In a hydraulic ram that must yield at 62 bar, a 5 mm steel ball closes against this seat under a spring that presses with 30 N. The seat goes into an 8 mm H7 bore in an aluminium block, on a floor with a 4 mm pressure hole in its middle; the spring is 5.8 mm across and rides on the ball, and the oil leaves sideways above. Pressure may creep under the seat and push it out of its bore, with oil up to 75 °C, and 2,000 are needed a year, two for each ram.

The opening pressure sets the hole: 30 N / 6.2 MPa = 4.8 mm², which is 2.5 mm across. The ball strikes that rim each time the valve closes, so the seat is turned from 16MnCr5, case-hardened and ground.

Above the rim, a cup 5.5 mm wide and 2.5 mm deep guides the ball. When shut, the ball's middle lies 0.3 mm below the cup's edge, so it can't wander sideways, and the oil passes through the 0.25 mm gap round it. The spring stays clear above the cup.

Oil under the seat pushes with 6.2 × (50.3 - 4.9) = 281 N. The outside is 8.04 mm, a press fit 0.04 mm tight over 5 mm of length. With the loosest fit at 75 °C it is estimated to hold 370 N, still to be tested, and locking compound adds to that. A 0.4 mm chamfer leads it in.

CAD program (FreeCAD, mm):

```python
"""Relief seat. Hardened, and pressed into the manifold; its cup guides the ball."""

import FreeCAD as App
import Part
from FreeCAD import Vector

LEAD = 0.4
RELIEF_SEAT_D = 2.5
RELIEF_GUIDE_D = 5.5
RELIEF_GUIDE_L = 2.5
INSERT_D = 8
INSERT_L = 5
INSERT_TIGHT = 0.04

INSERT_R = (INSERT_D + INSERT_TIGHT) / 2

lead = Part.makeCone(INSERT_R - LEAD, INSERT_R, LEAD)
body = Part.makeCylinder(INSERT_R, INSERT_L - LEAD, Vector(0, 0, LEAD))
ball_guide = Part.makeCylinder(RELIEF_GUIDE_D / 2, RELIEF_GUIDE_L + 1, Vector(0, 0, INSERT_L - RELIEF_GUIDE_L))
seat_bore = Part.makeCylinder(RELIEF_SEAT_D / 2, INSERT_L + 2, Vector(0, 0, -1))

seat = lead.fuse(body).removeSplitter()
seat = seat.cut(ball_guide).cut(seat_bore)

result = seat
Part.show(result)
```
